- Upper half of a slide-in battery case for a teaching drone; toy bricks are built on it.
- Datum: middle of the case's front edge at the joint with the lower half; y back, z up.
- Lower half: 29.4 wide, 52 long at the joint. Its four locating tongues, 5 long, rise 1.2 above the joint at x ±12.5 to ±13.5, centred on y 11.4 and 39.4. Pupils must not be able to open the case.
- Cells: 24 wide, y 5.9 to 47.9, top at z 9.1, under a 1.6 mm foam pad to be squeezed by about a quarter. 3 mm tabs run forward at x ±7.
- Circuit board: 24.4 wide, y 1.4 to 2.4, top at z 10.2. Its 15 × 5 socket reaches y −5.6, centred on the joint.
- The socket end enters an 18.4 × 8.4 window in the aircraft.
- Bricks: 4.8 mm studs, 1.8 high, on z 11.4; four across at 8.0 pitch, six rows from y 3.7.
- Load: 20 g of add-ons, and thumbs pressing bricks on.
- 20,000 a year.

Brick studs and a closed case for pouch cells call for a stiff, accurate shell that can be welded. ABS does this, moulded with the joint as its parting face and ultrasonically welded to the lower half, so it can't be opened without breaking it. A flat joint face would have nothing to start the melt, and the weld couldn't be relied on. So a ridge 0.3 mm high and 0.6 mm wide at its root runs along the middle of the walls' edge, broken only at the corners and the socket.

Walls and roof are 1.1 mm. That puts the ceiling at z 10.3 and leaves 1.2 mm for the 1.6 mm pad, a squeeze of 25 %. The 24 studs are hollow, with a 2.6 mm bore, which avoids thick lumps that would sink. Thumbs pressing on bricks could start a crack in a sharp corner between the ceiling and the flanks, so they meet in a 0.5 mm radius. The ceiling's front corner stays sharp, since a radius there would touch the circuit board's top edge.

Ribs run from the roof to the joint. Two stand behind the circuit board. A bulkhead keeps the cells off it and has 4.4 mm gaps for the 3 mm tabs. Two stops stand behind the cells. If all of these were as thick as the roof itself, they would leave sink marks among the studs. So they are 0.7 mm thick at the roof, and their draft leaves about 0.5 mm at the joint. That is thin for ribs 10.3 mm deep, so the mould needs vents at their tips.

The front carries the upper half of an 18 × 8 mm snout round the socket. It has 0.2 mm of play in the window on each side, and a bevelled tip to find it.

The model, in CadQuery:

```python
"""Battery top, drawn in its place in the aircraft: the brief's datum is at x 0, y -17.4, z 42.6 here."""

import cadquery as cq

DRAFT = 1.0
SIDES = (1, -1)
PITCH = 8.0
STUD_D, STUD_H, STUD_BORE = 4.8, 1.8, 2.6
ROOF_Z = 54.0
STUD_Y = -29.7
PACK_FRONT, PACK_REAR, PACK_HALF, PACK_SEAM, PACK_WALL = -17.4, 34.6, 14.7, 42.6, 1.1
SNOUT_W = 18.0
SNOUT_H = 8.0
SNOUT_L = 6.0
LEAD_IN = 0.7
CELL_L = 42.0
CELL_Y = 9.5
PACK_BOARD_Y = -16.0
PACK_BOARD_T = 1.0
CONNECTOR_W = 15.0
CONNECTOR_H = 5.0
TAB_X = 7.0
TAB_W = 3.0
CORNER_R = 0.5  # inside corners of the battery case
RIB = 0.7  # thickness of the ribs at the roof, which would show sink marks over thicker ones
RIDGE_W, RIDGE_H = 0.6, 0.3


def studs():
    """Hollow toy-brick studs, rooted in the roof below them."""
    middle_y = STUD_Y + 4.5 * PITCH
    bores = (
        cq.Workplane("XY", origin=(0, middle_y, ROOF_Z))
        .rarray(PITCH, PITCH, 4, 6)
        .circle(STUD_BORE / 2)
        .extrude(STUD_H + 1)
    )
    return (
        cq.Workplane("XY", origin=(0, middle_y, ROOF_Z - 0.9))
        .rarray(PITCH, PITCH, 4, 6)
        .circle(STUD_D / 2)
        .extrude(0.9 + STUD_H)
        .faces(">Z")
        .edges()
        .chamfer(0.15)
        .cut(bores)
    )


def pack_dome(inset):
    dome = (
        cq.Workplane("XY", origin=(0, (PACK_FRONT + PACK_REAR) / 2, PACK_SEAM))
        .rect(2 * (PACK_HALF - inset), PACK_REAR - PACK_FRONT - 2 * inset)
        .extrude(ROOF_Z - inset - PACK_SEAM, taper=DRAFT)
        .faces(">Z")
        .edges(">Y")
        .fillet(3.6 - inset)
    )
    # the front stays sharp: inside, a radius would touch the circuit board's top edge
    return (
        dome.faces("<X or >X")
        .edges()
        .filter(lambda e: e.Center().z > PACK_SEAM + 1 and e.Center().y > PACK_FRONT + 2)
        .fillet(CORNER_R if inset else 1.0)
    )


def pack_fittings(z0):
    # from the roof to the seam: ribs behind the pack's board, a bulkhead with two slots for the tabs that keeps
    # the cells off the board, and stops behind the cells
    bulkhead_y, slot_half = CELL_Y - CELL_L / 2 - 0.1 - RIB / 2, TAB_W / 2 + 0.7
    board_rib_y = PACK_BOARD_Y + PACK_BOARD_T + 0.1 + RIB / 2
    return (
        cq.Workplane("XY")
        .pushPoints([(0, bulkhead_y)])
        .rect(2 * (TAB_X - slot_half), RIB)
        .pushPoints([(s * (PACK_HALF - 2.0), board_rib_y) for s in SIDES])
        .rect(3, RIB)
        .pushPoints([(s * (TAB_X + slot_half + 2.5), bulkhead_y) for s in SIDES])
        .rect(5, RIB)
        .pushPoints([(s * TAB_X, CELL_Y + CELL_L / 2 + 1.9) for s in SIDES])
        .rect(RIB, 3.2)
        .extrude(z0 - PACK_SEAM, taper=0.6)
        .mirror("XY")
        .translate((0, 0, z0))
    )


def snout():
    # upper half of the snout that shrouds the socket, finds the aircraft's window and holds the pack's front down
    half, tip, height = SNOUT_W / 2, PACK_FRONT - SNOUT_L, SNOUT_H / 2
    lead_in = (
        cq.Workplane("YZ", origin=(0, tip, PACK_SEAM + height))
        .polyline([(0, 0), (2 * LEAD_IN, 0), (0, -LEAD_IN)])
        .close()
        .extrude(half, both=True)
    )
    return (
        cq.Workplane("XY", origin=(0, 0, PACK_SEAM))
        .polyline([
            (half - LEAD_IN, tip), (half, tip + 2 * LEAD_IN), (half, PACK_FRONT + 0.6),
            (-half, PACK_FRONT + 0.6), (-half, tip + 2 * LEAD_IN), (-half + LEAD_IN, tip),
        ])
        .close()
        .extrude(height, taper=DRAFT)
        .cut(lead_in)
    )


def socket_room():
    return cq.Workplane("XY", origin=(0, PACK_BOARD_Y, PACK_SEAM)).box(
        CONNECTOR_W + 0.2, SNOUT_L + 2, CONNECTOR_H + 0.2, centered=(True, False, True)
    ).translate((0, -(SNOUT_L + 2), 0))


def weld_ridge(plane, middle, reach):
    return (
        cq.Workplane(plane, origin=middle)
        .polyline([(0, -RIDGE_H), (RIDGE_W / 2, 0), (-RIDGE_W / 2, 0)])
        .close()
        .extrude(reach, both=True)
    )


top = (
    pack_dome(0)
    .cut(pack_dome(PACK_WALL))
    .union(pack_fittings(ROOF_Z - PACK_WALL + 0.5))
    .intersect(pack_dome(0))
    .union(studs())
    .union(snout())
)

# Ridges that melt in the ultrasonic weld, along the middle of the walls' edge. They end 1 mm from the corners.
for s in SIDES:
    flank = (s * (PACK_HALF - PACK_WALL / 2), (PACK_FRONT + PACK_REAR) / 2, PACK_SEAM)
    top = top.union(weld_ridge("XZ", flank, (PACK_REAR - PACK_FRONT) / 2 - 1))
for end in (PACK_FRONT + PACK_WALL / 2, PACK_REAR - PACK_WALL / 2):
    top = top.union(weld_ridge("YZ", (0, end, PACK_SEAM), PACK_HALF - 1))

result = top.cut(socket_room())
```
